- Job: cover a servo motor's encoder and carry its signal connector, sealed against water jets.
- Datum: the cap's mouth, z rearward, on the shaft's axis; seen from behind, x right and y up.
- Rear bracket: flat, with a gasket at the mouth. M3 threads at x = ±35.5, y = ±24. A ring 73.6 across enters the mouth by 1.7, and a 3 mm dowel at (24, -35.5) by 2.5.
- Screw heads 9.2 across stand on the bracket at x = ±30.5, y = ±58.5.
- Encoder: 56 across, to z = 35.5, with mounting tabs out to a radius of 36 near z = 3.5. Wires loop behind it to z = 40.5.
- Connector: points up, axis at z = 24.2, on a gasket whose underside is at y = 61.5. Base 38 square, M3 screws 14.7 each way from its axis, barrel 28.6 across.
- The cap may end at z = 60.
- 6,000 a year.

A closed pot with a side block and one open end draws straight off a core, so I die-cast it in A380 and machine only the mouth, the connector's seat and the holes.

The bore is 74 mm at the mouth, over the bracket's ring, and the wall behind the foot is 2.9 mm at its thinnest. The cap is 43.2 mm long with a 2.5 mm end, which leaves the wires just enough room. A foot 5 mm thick spreads the screws' force on the gasket, and its corners reach out to take the screws and the dowel.

The connector's block is 39 mm wide and passes between the bracket's screw heads. Inside, its hollow narrows from 34 to 22 mm near the top. That leaves 9 mm of metal under the connector's screws, so their threads, 6 mm deep, end blind and can't leak. A 30.5 mm hole passes the barrel and the wires.

The dowel's hole lets the cap seat only with its connector up.

CAD program (CadQuery, mm):

```python
"""Encoder cap."""

import math
import cadquery as cq

DRAFT = 1.5  # the foot's straight edges and the hollow
CORE_DRAFT = 3
PITCH = {2: 0.4, 2.5: 0.45, 3: 0.5, 4: 0.7, 5: 0.8}  # ISO 261 coarse threads
CLEAR = {2: 2.4, 2.5: 2.9, 3: 3.4, 4: 4.5, 5: 5.5}  # ISO 273 medium clearance holes
DRILL_POINT = 140
DOWEL_D = 3
DOWEL_PLAY = 0.3
FRAME_END = -100
REAR_T = 6
REAR_X = FRAME_END - REAR_T
CAP_DOWEL, CAP_DOWEL_DEPTH = (24, -35.5), 3  # the cap seats only one way round
GASKET_T = 0.8
CAP_X, CAP_END = REAR_X - GASKET_T, -150
CAP_L = CAP_X - CAP_END
CAP_D, CAP_EDGE_R, CAP_DRAFT = 79.8, 2.5, 1
CAP_BORE, CAP_WALL = 74, 2.5
FOOT, FOOT_ARM, FOOT_D, FOOT_T = 80.5, 57.5, 82, 5
CAP_SCREW_Y, CAP_SCREW_Z = 35.5, 24
BLOCK_W, BLOCK_TOP, BLOCK_STEP = 39, 61.5, 0.4
BLOCK_ROOM_W, BLOCK_NECK_W, BLOCK_RAIL, BLOCK_ROOF = 34, 22, 52.5, 58  # inside the block
SIGNAL_X = -131
BASE_HOLES = 29.4
TAIL_HOLE_D = 30.5


def lean(height, angle=DRAFT):
    """How far a drafted wall moves over that height."""
    return height * math.tan(math.radians(angle))


def corners(x, y):
    return [(x, y), (-x, y), (-x, -y), (x, -y)]


def half_section(points):
    """A solid of (radius, z) corners, revolved about z."""
    return cq.Workplane("XZ").polyline(points).close().revolve(360, (0, 0), (0, 1))


def drill_depth(d, thread):
    """Depth of the full diameter under a blind thread."""
    return thread + 2 * PITCH[d]


def blind_hole(d, depth, tapped=False):
    """A drilled hole from z = 0 down; a tapped one is at its major diameter for that depth."""
    core = d - PITCH[d] if tapped else d
    end = drill_depth(d, depth) if tapped else depth
    wall = [(d / 2, -depth), (core / 2, -depth), (core / 2, -end)] if tapped else [(d / 2, -depth)]
    return half_section([(0, 0), (d / 2, 0), *wall, (0, -end - lean(core / 2, 90 - DRILL_POINT / 2))])


BASE_SCREWS = corners(BASE_HOLES / 2, BASE_HOLES / 2)
CAP_SCREWS = corners(CAP_SCREW_Y, CAP_SCREW_Z)
BLOCK_L = CAP_L - BLOCK_STEP
SIGNAL_Z = CAP_X - SIGNAL_X  # the receptacle's place on the cap, whose z runs rearward
BLOCK_SCREW_DEPTH, TAIL_HOLE_DEPTH = 6, 11


def cap_room(z=0.0):
    """The hollow of the connector block, z behind the cap's mouth."""
    room, neck, rail, roof = (size - lean(z) for size in (BLOCK_ROOM_W / 2, BLOCK_NECK_W / 2, BLOCK_RAIL, BLOCK_ROOF))
    half = [(room, CAP_BORE / 4), (room, rail, 2), (neck, rail, 1.5), (neck, roof, 2)]
    points = half + [(-p[0], *p[1:]) for p in reversed(half)]
    wire = cq.Wire.makePolygon([cq.Vector(p[0], p[1], z) for p in points], close=True)
    for u, v, r in (p for p in points if len(p) > 2):
        place = cq.Vector(u, v, z)
        corner = min(wire.Vertices(), key=lambda vertex: (vertex.Center() - place).Length)
        wire = wire.fillet2D(r, [corner])
    return wire


def cap_casting():
    """The encoder cap as it leaves the die, which parts at its mouth."""
    casting = (
        half_section([(0, 0), (CAP_D / 2, 0), (CAP_D / 2 - lean(CAP_L, CAP_DRAFT), CAP_L), (0, CAP_L)])
        .edges(">Z")
        .fillet(CAP_EDGE_R)
    )
    # Notched square foot
    for w, h in ((FOOT, FOOT_ARM), (FOOT_ARM, FOOT)):
        arm = cq.Sketch().rect(w, h).vertices().fillet(1)
        casting = casting.union(cq.Workplane("XY").placeSketch(arm).extrude(FOOT_T, taper=DRAFT))
    casting = casting.union(cq.Workplane("XY").circle(FOOT_D / 2).extrude(FOOT_T, taper=4 * CORE_DRAFT))
    # Connector block
    w, top = BLOCK_W / 2 + lean(BLOCK_L / 2, CAP_DRAFT), BLOCK_TOP + 0.3 + lean(BLOCK_L, CAP_DRAFT)
    block = (
        cq.Workplane("XY")
        .polyline([(-w, 0), (w, 0), (w, top), (-w, top)])
        .close()
        .extrude(BLOCK_L, taper=CAP_DRAFT)
        .faces(">Z")
        .edges("<X or >X")
        .fillet(2)
    )
    casting = casting.union(block)
    # Hollow
    depth = CAP_L - CAP_WALL
    bore = (
        half_section([(0, 0), (CAP_BORE / 2, 0), (CAP_BORE / 2 - lean(depth), depth), (0, depth)])
        .edges(">Z")
        .fillet(1.5)
    )
    room = cq.Solid.makeLoft([cap_room(), cap_room(BLOCK_L - CAP_WALL)], True)
    return casting.cut(bore).cut(cq.Workplane(obj=room))


seat = cq.Plane(origin=(0, BLOCK_TOP, SIGNAL_Z), xDir=(-1, 0, 0), normal=(0, 1, 0))
base_screw = blind_hole(3, BLOCK_SCREW_DEPTH, True).val()
base_screws = cq.Workplane(seat).pushPoints(BASE_SCREWS).eachpoint(
    lambda loc: base_screw.moved(loc), useLocalCoordinates=True, combine=True
)
dowel = (
    blind_hole(DOWEL_D + DOWEL_PLAY, CAP_DOWEL_DEPTH)
    .rotate((0, 0, 0), (1, 0, 0), 180)
    .translate((*CAP_DOWEL, 0))
)

cap = (
    cap_casting()
    .cut(cq.Workplane(seat).rect(2 * BLOCK_TOP, 2 * BLOCK_TOP).extrude(5))
    .cut(cq.Workplane(seat).circle(TAIL_HOLE_D / 2).extrude(-TAIL_HOLE_DEPTH))
    .cut(base_screws)
    .cut(cq.Workplane("XY").pushPoints(CAP_SCREWS).circle(CLEAR[3] / 2).extrude(CAP_L))
    .cut(dowel)
)

result = cap
```
